We need the male adapter that a prosthetic leg's receiver grips on top of an aluminium ankle. Take the middle of the ankle's domed top as datum.

Above it, the standard head is 12 mm high, with four flats that would be 18.2 mm apart at the very top and are undercut by 14 degrees. Four M8 set screws bear on them and draw the adapter upward, with 9 kN normally and 15 kN when greased. The leg's weight rests on the dome, not on this part.

Below it, the ankle has a 20.5 mm H7 socket, 15.8 mm deep. It opens into a pocket 26.2 × 21.7 mm with 9.1 mm corners, long side forward, open downward. Stay within 22 mm below the datum. The flats must stay square to the foot. Walking puts 165 N m on the joint, two million times, in rain and sweat. Yearly need: 1,000.

The screws only ever pull this part up, so it should go in from below and stop against a shoulder. That limits the head and collar to 20.4 mm, so that they pass through the socket.

I turn it from 420 stainless, mill the foot and the undercut flats, harden it so that the set screws do not crush it, and grind the shank. The shank is 20.55 mm over 11.5 mm, a press fit that carries the ankle's moment. A foot 26 × 21.5 × 5 mm fills the pocket with 0.1 mm a side. Its straight sides reach 4 mm from the middle, so that play alone would let the flats turn by 0.1/4 rad, or 1.4 degrees. A fixture therefore holds them square while the part is pressed in. The press fit then keeps them so, and the foot stops them if it ever slips. About 130 mm² of it bears on the shoulder: 15,000/130 = 115 MPa.

The foot bends a little at each step, so the run-out between shank and foot is a full 1.5 mm round, 18.4 mm across its root. It also clears the grinding wheel. The neck has a 2 mm fillet. An 8.5 mm bore goes right through and drains downward.

The part in OpenSCAD (millimetres):

```openscad
// Pyramid.

$fn = 96;
eps = 0.01;

HEAD_H = 12;
HEAD_FLATS = 18.2;
UNDERCUT = 14;
HEAD_BEVEL = 1.3;
NECK_FILLET = 2;
NECK_CORNER_R = 0.7;
BORE_D = 8.5;
BORE_BEVEL = 0.4;
SOCKET_D = 20.5;
COLLAR_PLAY = 0.1;
COLLAR_H = 1;
COLLAR_D = SOCKET_D - COLLAR_PLAY;  // also the head over its corners, which passes up through the socket
SHANK_D = SOCKET_D + 0.05;  // ground h6 in an H7 socket, and still tight when warm
SHANK_LEAD = 0.4;
SHANK_H = 15.8;
RUN_OUT_D = 18.4;  // for the grinding wheel; round, as the foot bends here at each step
RUN_OUT_R = 1.5;
FOOT_L = 26;
FOOT_W = 21.5;
FOOT_R = 9;
FOOT_H = 5;

ARC_STEPS = 24;

function arc(centre, r, from, to) =
    [for (i = [0:ARC_STEPS])
        let (a = from + (to - from) * i / ARC_STEPS)
        centre + r * [cos(a), sin(a)]];

// Section of one flat, from the collar's top in to the neck and up past the head
foot = HEAD_FLATS / 2 - HEAD_H * tan(UNDERCUT);
fillet_from = foot + NECK_FILLET / tan((90 - UNDERCUT) / 2);
neck_half = fillet_from - NECK_FILLET;
fillet = arc([fillet_from, NECK_FILLET], NECK_FILLET, 270, 180 - UNDERCUT);
pyramid_flank = concat(
    [[fillet_from, -eps]],
    fillet,
    [fillet[ARC_STEPS] + HEAD_H * [sin(UNDERCUT), cos(UNDERCUT)]]
);

// The pyramid's foot
module foot_plan() {
    offset(r = FOOT_R)
        square([FOOT_L - 2 * FOOT_R, FOOT_W - 2 * FOOT_R], center = true);
}

// Head, collar and shank
module turned_body() {
    r = COLLAR_D / 2;
    shank = SHANK_D / 2;
    hollow = RUN_OUT_D / 2 + RUN_OUT_R;
    run_out = arc([hollow, RUN_OUT_R - SHANK_H], RUN_OUT_R,
                  270, 90 + asin((hollow - shank) / RUN_OUT_R));
    rotate_extrude()
        polygon(concat(
            [[0, -SHANK_H - eps], [hollow, -SHANK_H - eps]],
            run_out,
            [
                [shank, -COLLAR_H - SHANK_LEAD],
                [r, -COLLAR_H],
                [r, HEAD_H - HEAD_BEVEL],
                [r - HEAD_BEVEL, HEAD_H],
                [0, HEAD_H]
            ]
        ));
}

// Four undercut flats with round corners, as a stack of rounded squares
module flats() {
    corner = neck_half - NECK_CORNER_R;
    ring = 4 * (ARC_STEPS + 1);
    levels = len(pyramid_flank);
    points = [
        for (p = pyramid_flank, k = [0:3], j = [0:ARC_STEPS])
            let (
                a = 90 * k + 90 * j / ARC_STEPS,
                sx = (k == 0 || k == 3) ? 1 : -1,
                sy = k < 2 ? 1 : -1,
                r = p[0] - corner
            )
            [sx * corner + r * cos(a), sy * corner + r * sin(a), p[1]]
    ];
    sides = [
        for (i = [0:levels - 2], j = [0:ring - 1], upper = [0, 1])
            let (
                next = (j + 1) % ring,
                low = i * ring,
                high = low + ring
            )
            upper == 1
                ? [low + j, high + j, high + next]
                : [low + j, high + next, low + next]
    ];
    bottom = [for (j = [0:ring - 1]) j];
    top = [for (j = [ring - 1:-1:0]) (levels - 1) * ring + j];
    polyhedron(points = points, faces = concat([bottom], sides, [top]), convexity = 4);
}

// Plain bore right through, which drains downward
module bore() {
    translate([0, 0, -SHANK_H - FOOT_H - 1])
        cylinder(h = SHANK_H + FOOT_H + HEAD_H + 2, d = BORE_D);
    translate([0, 0, HEAD_H - BORE_BEVEL])
        cylinder(h = BORE_BEVEL + eps, r1 = BORE_D / 2, r2 = BORE_D / 2 + BORE_BEVEL + eps);
}

module pyramid() {
    difference() {
        union() {
            intersection() {
                turned_body();
                union() {
                    flats();
                    // Collar and shank stay round
                    mirror([0, 0, 1])
                        cylinder(h = SHANK_H + 1, r = SOCKET_D);
                }
            }
            // Foot
            translate([0, 0, -SHANK_H - FOOT_H])
                linear_extrude(height = FOOT_H)
                    foot_plan();
        }
        bore();
    }
}

pyramid();
```
